- The job: close the clamp over a quadcopter's four arm roots and serve as the floor for its electronics.
- Datum: frame centre, x right, y toward the tail.
- M3 screws from below need fixed threads at (±25.5, ±20) and (±15.25, ±15.25). Others pass through to deck posts at (±13, ±26.75), or to a small stack at (±10, ±10).
- Locating pins, 2.5 mm: (±15.5, 0).
- Video unit on spacers: M2, 20 or 25.5 square about (0, 50.5).
- Two tail posts, M2.5: (±10.25, 74). Between them a plug's solder cups end 4.7 above the plate.
- Two battery leads, each 4.5 thick, run forward from the cups under the video unit.
- An antenna holder slides on from behind. Its slot is 2.8 high and ends at y 81.3.
- Full thrust lifts each outer ear with about 90 N.
- 500 a year, used outdoors.

One plate has to clamp, carry threads and let thick leads pass. I route it from 2.5 mm 7075-T6 sheet and anodise it.

Eight holes of 4.2 take steel press nuts, whose 2.4 shanks stay inside the thickness and off the arms. The pin holes are 2.6, a sliding fit, so the plate drops on.

The leads lie side by side in a channel 9 wide. It is 1.7 deep, so they stand only 2.8 above the face under the video unit. It leaves a 0.8 floor, kept away from the loaded ears. From y 35 forward it widens to 18.6, where the leads rise to the controller. A window just ahead of the solder cups lets them dip.

The leads lie on the edges of the channel and of the windows along it. On sharp edges, shaken in flight, they could chafe through to the metal and short the battery. So the rim, the channel and the windows are broken by 0.3, above and below, before the plate is anodised. The channel's floor is broken too where it ends at a window, which leaves 0.2 of its 0.8 upright. The channel's walls flare by 0.6 into each window, so no square upright corner meets the leads. The screw and pin holes stay unbroken, to give the press nuts their full grip.

The plate runs back to y 81 to enter the antenna holder, and stops at −30.2 in front, where it has nothing more to hold.

The model, in build123d:

```python
"""Middle plate."""

from build123d import *

PLATE_T = 2.5
M2_CLEAR = 2.2
M2_5_CLEAR = 2.7
M3_CLEAR = 3.2
CORNER_R = 1.2
EDGE_BREAK = 0.3
STACK, SMALL_STACK = 30.5, 20  # controller stack, 30.5 and 20 square, M3
VIDEO_Y, VIDEO_PATTERNS = 50.5, (20, 25.5)  # video unit, 20 and 25.5 square, M2
POST_X, POST_Y = 13, 26.75
EAR_SCREW = (25.5, 20)
NUT_HOLE_D = 4.2
SLIP = 0.1
DOWEL_D = 2.5
DOWEL_X = 15.5
EAR = [(16.6, 29.6, 2), (18.8, 27.4, 3), (22.5, 28.4, 4), (26.2, 27, 3), (32.7, 20, 2), (32.7, 16.4, 2), (22.2, 5.7, 2)]
LOW_EAR = [EAR[0], (18, 23.8, 3), (28.8, 23.8, 3), *EAR[4:6], (20, 3.5, 3)]  # set in from the arm's flank
EARS, LOW_EARS = (ear + [(x, -y, r) for x, y, r in reversed(ear)] for ear in (EAR, LOW_EAR))  # over and under the arm roots
CROTCH = [(5.5, 15.3, 4), (9.3, 19.1, 4)]  # between two arm roots
POST_LUG = [(9.3, 30.2, 3), (15.8, 30.2, 1)]
HUB_WINDOW = [(6, 5.7, 4), (11.8, 4.6, 3)]  # under the stack
TAIL_HALF = [(5.5, 81, 2), (8, 78.5, 2), (16.3, 78.5, 3), (16.3, 63, 2), (13.7, 57, 4), (13.7, 44, 4), (15.6, 39, 4), (15.6, 31.5, 2)]
CUP_WINDOW = (63.5, 70.5, 7.5)  # from, to and half width, ahead of the solder cups
TIE_WINDOW = (2.2, 10.5, 43, 55.6)  # x from and to, y from and to
CHANNEL_W, CHANNEL_DEPTH, CHANNEL_Y = 9, 1.7, (35, 69)  # it widens behind the stack
MOUTH = [(CHANNEL_W / 2 + 1, 0.4, 0.8), (CHANNEL_W / 2, -0.6, 0.8)]  # the channel's flare into a window, y from the window's edge
PLUG_Y, PLUG_SCREW_PITCH = 74, 20.5


def outline(corners, radius=CORNER_R):
    """A face through the corners, each rounded by its own radius or the common one."""
    with BuildSketch() as sketch:
        with BuildLine():
            FilletPolyline([c[:2] for c in corners], radius=[c[2] if c[2:] else radius for c in corners], close=True)
        make_face()
    return sketch.sketch


def flipped(corners, sx=1, sy=1, dy=0):
    return [(sx * x, sy * y + dy, *r) for x, y, *r in corners]


def both_sides(half):
    return flipped(half, -1) + half[::-1]


def all_round(quarter):
    return both_sides(quarter + flipped(quarter, 1, -1)[::-1])


def four(x, y, dy=0):
    return [(sx * x, sy * y + dy) for sy in (-1, 1) for sx in (-1, 1)]


def two(x, y):
    return [(-x, y), (x, y)]


def span(x0, x1, y0, y1):
    return [(x0, y0), (x1, y0), (x1, y1), (x0, y1)]


def cut_through(windows, holes, thickness):
    """The cutters of a flat plate: its windows, and its holes by diameter."""
    with BuildPart() as cutters:
        with BuildSketch():
            for window in windows:
                add(window)
            for d, places in holes.items():
                with Locations(*places):
                    Circle(d / 2)
        extrude(amount=thickness)
    return cutters.part


POSTS, EAR_SCREWS, STACK_SCREWS = four(POST_X, POST_Y), four(*EAR_SCREW), four(STACK / 2, STACK / 2)
SMALL_STACK_HOLES = four(SMALL_STACK / 2, SMALL_STACK / 2)
PLUG_SCREWS, DOWELS = two(PLUG_SCREW_PITCH / 2, PLUG_Y), two(DOWEL_X, 0)
VIDEO_HOLES = [p for size in VIDEO_PATTERNS for p in four(size / 2, size / 2, VIDEO_Y)]


def hub_window():
    return outline(all_round(HUB_WINDOW))


MIDDLE_HOLES = {
    NUT_HOLE_D: EAR_SCREWS + STACK_SCREWS,
    M3_CLEAR: POSTS + SMALL_STACK_HOLES,
    M2_5_CLEAR: PLUG_SCREWS,
    M2_CLEAR: VIDEO_HOLES,
}
MIDDLE_REAMED = {DOWEL_D + SLIP: DOWELS}


def middle_outline():
    return outline(both_sides(TAIL_HALF + EARS[:-1] + flipped(CROTCH + POST_LUG, 1, -1)[::-1]))


def middle_windows():
    near, far, x = CUP_WINDOW
    return [hub_window(), outline(span(-x, x, near, far), 2), *[outline(flipped(span(*TIE_WINDOW), sx), 1.6) for sx in (-1, 1)]]


def cable_channel():
    """Its walls flare into the windows, so that no square upright corner meets the leads."""
    (wide, end), (near, far) = CHANNEL_Y, TIE_WINDOW[2:]
    mouths = flipped(MOUTH, dy=CUP_WINDOW[0]) + flipped(MOUTH, 1, -1, far)[::-1] + flipped(MOUTH, dy=near)
    return outline(both_sides([(MOUTH[0][0], end), *mouths, (CHANNEL_W / 2, wide), (CROTCH[-1][0], wide, 3), *CROTCH[::-1]]), 1.6)


def channel_cutter():
    """The channel down to its floor, whose edges at the windows are broken."""
    with BuildPart() as floor:
        extrude(middle_outline(), PLATE_T - CHANNEL_DEPTH)
        add(cut_through(middle_windows(), {}, PLATE_T), mode=Mode.SUBTRACT)
        chamfer(floor.edges().group_by(Axis.Z)[-1], EDGE_BREAK)
    with BuildPart() as cutter:
        with BuildSketch(Plane.XY.offset(PLATE_T)):
            add(cable_channel())
        extrude(amount=-(CHANNEL_DEPTH + EDGE_BREAK))
        add(floor.part, mode=Mode.SUBTRACT)
    return cutter.part


with BuildPart() as plate:
    extrude(middle_outline(), PLATE_T)
    add(cut_through(middle_windows(), {}, PLATE_T), mode=Mode.SUBTRACT)
    add(channel_cutter(), mode=Mode.SUBTRACT)
    chamfer(plate.edges().group_by(Axis.Z)[0] + plate.edges().group_by(Axis.Z)[-1], EDGE_BREAK)  # the leads lie on these edges
    add(cut_through([], MIDDLE_HOLES | MIDDLE_REAMED, PLATE_T), mode=Mode.SUBTRACT)  # last, so that the holes stay unbroken

result = plate.part
```
